Design the arm by which a router's moving head tows its cable drag chain. Measure from the middle of the rear edge of the head's flat shelf, on its top face: x sideways, y to the rear. The shelf offers two M6 threads at x = 68 and 100, y = -20. The chain's bracket hangs below the arm on a spacer block, 30 x 60 mm and 28 mm high, by two M5 screws at x = 75, y = 35 and 75. The middle of the chain runs 60 mm below the shelf's top face. A cover's lower edge passes 41 mm above the shelf. Allow 50 N of hanging weight and 100 N of pull along x, in a damp place. The yearly need is 60.

All the screws stand upright and the spacer block makes up the height, so the arm can be a flat plate with no bend. I laser-cut it from 6 mm S235, 60 mm wide and 128 mm long. It reaches from 40 mm inside the shelf's edge to 88 mm behind it, and covers the whole block.

The 50 N hangs 55 mm behind the shelf: 2750 N mm on a section of 60·6²/6 = 360 mm³, or 8 MPa. The sideways pull acts 75 mm from the M6 pair and turns the plate with 7.5 N m. The pair stands 32 mm apart and holds that with about 235 N a screw. The pull also acts 63 mm below the plate's middle and twists it with 6.3 N m, which makes about 9 MPa of shear. With the bending that comes to about 18 MPa, far below the 235 MPa at which S235 yields.

Holes are 6.6 mm for M6 and 5.5 mm for M5. Even with screw heads on top, the plate stays well under the cover. Corners are rounded to 5 mm because cables run close by, and powder coat keeps off rust.

The part in FreeCAD (millimetres):

```python
"""Short chain arm. Its underside is z = 0; the shelf's rear edge, the brief's y = 0, lies here at y = 1450."""

import FreeCAD as App
import Part
from FreeCAD import Vector

CLEAR = {3: 3.4, 4: 4.5, 5: 5.5, 6: 6.6, 8: 9, 10: 11, 12: 13.5}  # ISO 273, medium
CHAIN_BOLT = (20, 40)
X_CHAIN = (66, 1400)
X_LANES = (1580, 1505)
ARM_X = 55
ARM = (60, 6)
ARM_FRONT, ARM_BOLTS = 1410, ((68, 1430), (100, 1430))


def row(count, pitch, middle=0):
    return [middle + (k - (count - 1) / 2) * pitch for k in range(count)]


lane = min(X_LANES)

part = Part.makeBox(ARM[0], lane + X_CHAIN[0] / 2 - ARM_FRONT, ARM[1], Vector(ARM_X, ARM_FRONT, 0))
part = part.makeFillet(5, [e for e in part.Edges if e.BoundBox.ZLength > ARM[1] / 2])

holes = [Part.makeCylinder(CLEAR[6] / 2, ARM[1], Vector(x, y, 0)) for x, y in ARM_BOLTS]
holes += [
    Part.makeCylinder(CLEAR[5] / 2, ARM[1], Vector(ARM_X + CHAIN_BOLT[0], y, 0))
    for y in row(2, CHAIN_BOLT[1], lane)
]

result = part.cut(holes)
Part.show(result)
```
